Beside the rider of a small truck stands a swinging guard arm. Design the vertical pivot that carries it in a fixed tubular post.

- Datum: the post's top face; the post is 250 mm long.
- Two plain bushes, bore 28.12 mm and 20 mm long, start 12 and 230 mm below the top.
- The arm's hub stands on the post, 78 mm tall, and is welded to the pivot at its top.
- To swing, the arm is lifted 12 mm; a washer under the pivot's foot, held by an M8 screw, then stops it against the post.
- At rest a 10 mm cross pin, 6 mm below the top, lies in a slot of the post and blocks rotation.
- Someone sits on the arm: 700 N, 525 mm out.
- 80 a year.

The load gives 700 N × 525 mm = 368 Nm of bending where the pivot enters the post, just where the cross pin's hole weakens it. The hole therefore runs across the arm. A downward load then stresses the front and back of the bar, and the hole lies in the middle, where bending is least. That leaves 185 MPa in a 28 mm bar. S235 would have a margin of only 1.2, so it is S355, with 1.9.

The length follows from the stack: 78 mm through the hub, 250 mm through the post, and 12 mm below it for the lift, 340 mm in all. The foot has an M8 thread, 16 mm deep, for the stop washer's screw.

Otherwise it stays a plain round bar with no steps: cut, faced, drilled and tapped. The full diameter runs through both bushes, and no step adds to the stress at the post's mouth.

The model, in CadQuery:

```python
"""Guard spigot."""

import cadquery as cq

PITCH = {8: 1.25}
GUARD_HUB_H = 78
GUARD_LIFT = 12
CATCH_D = 10
CATCH_Z = -6
GUARD_POST_L = 250
SPIGOT_D = 28


def tap(body, face, size, depth):
    """Blind threads, with the tap drill 2.5 pitches deeper."""
    drill_d = round(20 * (size - PITCH[size]) + 0.01) / 20
    return (
        body.faces(face).workplane().hole(size, depth)
        .faces(face).workplane().hole(drill_d, depth + 2.5 * PITCH[size])
    )


GUARD_FOOT = -GUARD_POST_L - GUARD_LIFT


def make_guard_spigot():
    """Welded to the hub's top. Its catch pin lies across the arm, where the bending stress is least, and drops into the post's slot
    with the arm folded or beside the rider; the arm is lifted to swing."""
    spigot = (
        cq.Workplane("XY", origin=(0, 0, GUARD_FOOT))
        .circle(SPIGOT_D / 2)
        .extrude(GUARD_HUB_H - GUARD_FOOT)
    )
    spigot = tap(spigot, "<Z", 8, 16)
    catch_hole = (
        cq.Workplane("XZ", origin=(0, 0, CATCH_Z))
        .circle(CATCH_D / 2)
        .extrude(SPIGOT_D, both=True)
    )
    return spigot.cut(catch_hole)


result = make_guard_spigot()
```
